A gripper's linkage has eight pivots, all built alike, and each needs something to keep its parts in line and let them turn.

From the top face of the upper link downwards, a pivot has:
- the upper link, 1.52 mm thick, bore 5 mm;
- a thrust ball bearing, 4.5 mm high, its smallest bore 5 mm;
- the lower link, 1.52 or 1.9 mm thick, bore 5 mm;
- a washer and lock nut on an M3 screw that comes from above, its head 6 mm across.

Your part must stay fixed in the upper link while the lower link turns on it. The lock nut must be able to take up all end play. Side load is up to 500 N when an 80 mm block is gripped hard: that is where the crank driven by the servo's pinion turns on the palm plate, as the forces on its gear's teeth add to the 130 N from the finger. The pivots are greased at assembly. With eight to an arm, we need 8,000 a year.

The lock nut can remove end play only if nothing stops it before it meets the lower link. The sleeve is therefore 7.3 mm long under its flange. The thinner stack is 7.54 mm, so the sleeve ends 0.24 mm inside the lower link, and more in the thicker one.

It is turned from aluminium bronze CuAl10Ni5Fe4 with a yield strength of at least 340 MPa. With grease it runs well in the links, which are stainless steel and could seize on a steel sleeve.

The first 1.2 mm is 5.03 mm in diameter and presses into the upper link. It tapers off by 1.4 mm, within that link's thickness, so the bearing is not gripped. The rest is 4.97 mm and turns freely in the lower link. About 1 mm of full diameter bears there: 500 / (0.98 × 4.97) = 103 MPa.

This load acts 5 mm below the upper link and bends the sleeve with 500 × 5 = 2,500 N mm. The section modulus is π (4.97⁴ − 3.1⁴) / (32 × 4.97) = 10.2 mm³, so the stress is 244 MPa. The bronze's yield strength is 1.4 times that. It cuts more slowly than brass, but half-hard brass is sure to bear only about 170 MPa.

A flange of 7 × 0.5 mm stops the sleeve on the upper link and seats the screw's head. The 3.1 mm bore keeps the M3 screw central.

CAD program (build123d, mm):

```python
"""Link sleeve, drawn upside down: z = 0 is the upper link's top face, and +z runs down the pivot. Aluminium bronze CuAl10Ni5Fe4, yield strength 340 MPa or more."""

from build123d import *

LEAD_IN = 0.3
SLEEVE_D, SLEEVE_PRESS_D, SLEEVE_BORE, SLEEVE_L, SLEEVE_PRESS_L = 4.97, 5.03, 3.1, 7.3, 1.4
SLEEVE_FLANGE_D = 7
SLEEVE_FLANGE_T = 0.5


def rounded(corners):
    """A polygon whose corners (x, y, radius) are rounded."""
    with BuildSketch() as s:
        Polygon(*[c[:2] for c in corners], align=None)
        for x, y, *radius in corners:
            if radius:
                fillet(s.vertices().sort_by_distance((x, y, 0))[0], radius[0])
    return s.sketch


def section(profile):
    """A turned piece's half section, (radius, z), standing in the XZ plane."""
    with BuildSketch(Plane.XZ) as s:
        add(rounded(profile))
    return s.sketch


SLEEVE_OUTSIDE = [(SLEEVE_FLANGE_D / 2, -SLEEVE_FLANGE_T), (SLEEVE_FLANGE_D / 2, 0), (SLEEVE_PRESS_D / 2, 0), (SLEEVE_PRESS_D / 2, SLEEVE_PRESS_L - 0.2), (SLEEVE_D / 2, SLEEVE_PRESS_L),
                  (SLEEVE_D / 2, SLEEVE_L - LEAD_IN), (SLEEVE_D / 2 - LEAD_IN / 2, SLEEVE_L)]

with BuildPart() as p:
    revolve(section([(SLEEVE_BORE / 2, -SLEEVE_FLANGE_T), *SLEEVE_OUTSIDE, (SLEEVE_BORE / 2, SLEEVE_L)]), Axis.Z)

result = p.part
```
